On a small robot car, a servo-type gear motor is bolted inside a thin wall that leans by 2°. The wheel must nevertheless stand upright. This piece goes between motor and wall, and also holds up the car's floor. Ten a year are needed.

Datum: the output axis at the outer face of the motor's ears; x down, z outward.

- Ears 54.5 x 20 mm, case 40.4 x 20 mm, both centred at x = -10.1; the case passes outward through the piece.
- M3 screws at (-34.85, -5) and (14.65, 5).
- Each screw has a clip nut with a leg on the ears' outer face: 8 mm wide, 0.5 mm thick, reaching from 4 mm inside the screw to just over the ear's nearer side.
- Wall's inner face: z = 3.04 at the axis, further out lower down.
- Floor, 1.2 mm thick, at x = 21. Thread-forming 3 x 8 screws come up through it at y = ±14.5, z = 0.
- Motor torque up to 0.4 N m; the floor carries about 170 g on four such screws.

A 2° lean over the length of the ears comes to about 2 mm, so a tapered frame can take it out. It measures 56.2 x 27 mm and is 1.7 mm thick at the top and 3.7 mm at the bottom. Its opening clears the motor case by 0.2 mm all round.

The frame's lower edge ends 3 mm above the floor. Two round feet, 6.4 mm across and 8 mm long, bridge that gap and take the floor's screws. Their 2.4 mm pilots run the full 8 mm, so a screw has 6.8 mm of thread beyond the floor. The floor's load thus goes to the motor mounting and not to the thin wall.

Recesses 0.5 mm deep take the clip nuts' legs, so the ears lie flat on the frame. The motor screws pass through 3.4 mm holes.

Sintered PA12 suits the taper and the cross-running pilots in one piece without a tool. It is built with the ears' face down.

CAD program (CadQuery, mm):

```python
"""Servo wedge. Takes out the wall's slope, so that both wheels stand upright and in line, and ties the lid to the drive; the ears' face on z = 0."""

import math
import cadquery as cq

WHEEL_R = 41.5
RIM_Z = 20.5  # the shell's rim and the lid's inside face
EAR_Y = 45  # face of the servo's ears
M3_CLEAR = 3.4
PILOT_HOLE, PILOT_LEAD, BOSS_D, BOSS_L = 2.4, 0.4, 6.4, 8  # for the thread-forming screws that come up through the lid
BOX_H = 65
ROOF_W = 95
DRAFT = 2
WALL = 1
SERVO_L = 40.4
SERVO_W = 20
SERVO_AXIS = 10.1
SERVO_PITCH_L, SERVO_PITCH_W = 49.5, 10
WEDGE_L, WEDGE_W, WEDGE_PLAY, WEDGE_BLANK = 56.2, 27, 0.2, 5
WEDGE_FOOT_PITCH = 29  # the wedge's two feet take the lid screws
CLIP_T = 0.5
CLIP_NOSE = 4
CLIP_THROAT = 5.1
SLOPE = math.tan(math.radians(DRAFT))
AXLE_H = WHEEL_R - RIM_Z  # above the rim
SERVO_MID = SERVO_AXIS - SERVO_L / 2
SERVO_SCREWS = [(SERVO_MID + s * SERVO_PITCH_L / 2, s * SERVO_PITCH_W / 2) for s in (-1, 1)]  # two of the four ear holes, on a diagonal
UP = (True, True, False)


def wall_y(h):
    """Outside of a long wall, h above the rim."""
    return ROOF_W / 2 + SLOPE * (BOX_H - h)


def screw_pilot():
    """The hole for a thread-forming screw that comes from below z = 0."""
    r = PILOT_HOLE / 2
    return (
        cq.Workplane("XZ")
        .polyline([(0, 0), (r + PILOT_LEAD, 0), (r, PILOT_LEAD), (r, BOSS_L), (0, BOSS_L)])
        .close()
        .revolve(360, (0, 0, 0), (0, 1, 0))
    )


def wedge_face():
    """The wall's inside, as the wedge sees it."""
    return cq.Plane(origin=(0, 0, wall_y(AXLE_H) - WALL - EAR_Y), xDir=(1, 0, SLOPE), normal=(-SLOPE, 0, 1))


def clip_places(z):
    """At the two screws, y pointing to the nearer side of the ear."""
    return [cq.Location((x, y, z), (0, 0, 0 if y > 0 else 180)) for x, y in SERVO_SCREWS]


def clip_recesses():
    """The room for the clip nuts' front legs."""
    recess = (
        cq.Workplane("XY")
        .box(SERVO_PITCH_L - SERVO_L, CLIP_NOSE + CLIP_THROAT + CLIP_T + 2 * WEDGE_PLAY, CLIP_T, centered=(True, False, False))
        .translate((0, -CLIP_NOSE - WEDGE_PLAY, 0))
        .val()
    )
    return cq.Workplane("XY").pushPoints(clip_places(0)).eachpoint(lambda loc: recess.moved(loc), True)


recesses, pilot = clip_recesses(), screw_pilot().val()
sole = cq.Plane(origin=(AXLE_H, 0, 0), xDir=(0, 1, 0), normal=(-1, 0, 0))  # it stands on the lid

opening = (
    cq.Workplane("XY")
    .box(SERVO_L + 2 * WEDGE_PLAY, SERVO_W + 2 * WEDGE_PLAY, WEDGE_BLANK, centered=UP)
    .edges("|Z")
    .fillet(1)
)
above = cq.Workplane(wedge_face()).box(2 * WEDGE_L, 2 * WEDGE_W, WEDGE_BLANK, centered=UP)
feet = cq.Workplane(sole).rarray(WEDGE_FOOT_PITCH, 1, 2, 1).circle(BOSS_D / 2).extrude(BOSS_L)
pilots = cq.Workplane(sole).rarray(WEDGE_FOOT_PITCH, 1, 2, 1).eachpoint(lambda loc: pilot.moved(loc), True)

wedge = (
    cq.Workplane("XY")
    .box(WEDGE_L, WEDGE_W, WEDGE_BLANK, centered=UP)
    .edges("|Z")
    .fillet(2)
    .cut(opening)
    .translate((SERVO_MID, 0, 0))
    .cut(above)
    .union(feet)
    .cut(pilots)
    .cut(recesses)
)
screw_holes = cq.Workplane("XY").pushPoints(SERVO_SCREWS).circle(M3_CLEAR / 2).extrude(WEDGE_BLANK)

result = wedge.cut(screw_holes)
```
